- Gives a small walking robot grip on hard indoor floors and a 1:12 ramp.
- Fits the lower end of an aluminium tube, 8 mm square outside and 6 mm square inside, cut off square 3 mm above the floor.
- Load: up to 11 N when one foot carries half the robot.
- The tube leans outward by up to about 7 degrees as the robot walks; the same foot serves left and right legs.
- The foot must stay on when lifted, and be easy to make again when worn.
- Six a year.

Grip and quiet steps call for rubber, and six small blocks do not justify a mould. I cut the side view from 6 mm sheet by laser, so the sheet's thickness fills the tube's 6 mm bore in one direction.

In the other direction the tenon is 5.9 mm wide, which leaves 0.1 mm for glue. It goes 8 mm up the tube, and its end is chamfered 1 mm to start it in the bore.

Below the tube the sole is 8 mm wide and 3 mm thick, and the tube's rim rests on its shoulders. Both lower corners are rounded to 2.5 mm, so the foot rolls as the leg leans instead of standing on an edge. Upright, the flat that remains is 3 x 6 mm and carries 11 N at 0.6 MPa.

The part in CadQuery (millimetres):

```python
"""Foot. Cut from 6 mm rubber sheet."""

import cadquery as cq

SHIN_TUBE = 8
SHIN_WALL = 1
SHIN_INSIDE = SHIN_TUBE - 2 * SHIN_WALL
FOOT_HEIGHT, FOOT_ROUND, FOOT_TENON, FOOT_PLAY = 3, 2.5, 8, 0.1


def foot_outline():
    """y = 0 is the sole; the tenon is glued into the shin."""
    x_sole = SHIN_TUBE / 2
    x_tenon = (SHIN_INSIDE - FOOT_PLAY) / 2
    top = FOOT_HEIGHT + FOOT_TENON
    return (
        cq.Sketch()
        .polygon(
            [
                (-x_sole, 0),
                (x_sole, 0),
                (x_sole, FOOT_HEIGHT),
                (x_tenon, FOOT_HEIGHT),
                (x_tenon, top),
                (-x_tenon, top),
                (-x_tenon, FOOT_HEIGHT),
                (-x_sole, FOOT_HEIGHT),
                (-x_sole, 0),
            ]
        )
        .vertices("<Y")
        .fillet(FOOT_ROUND)
        .reset()
        .vertices(">Y")
        .chamfer(1)
        .reset()
    )


outline = foot_outline()
result = cq.Workplane("XY").placeSketch(outline).extrude(SHIN_INSIDE)
```
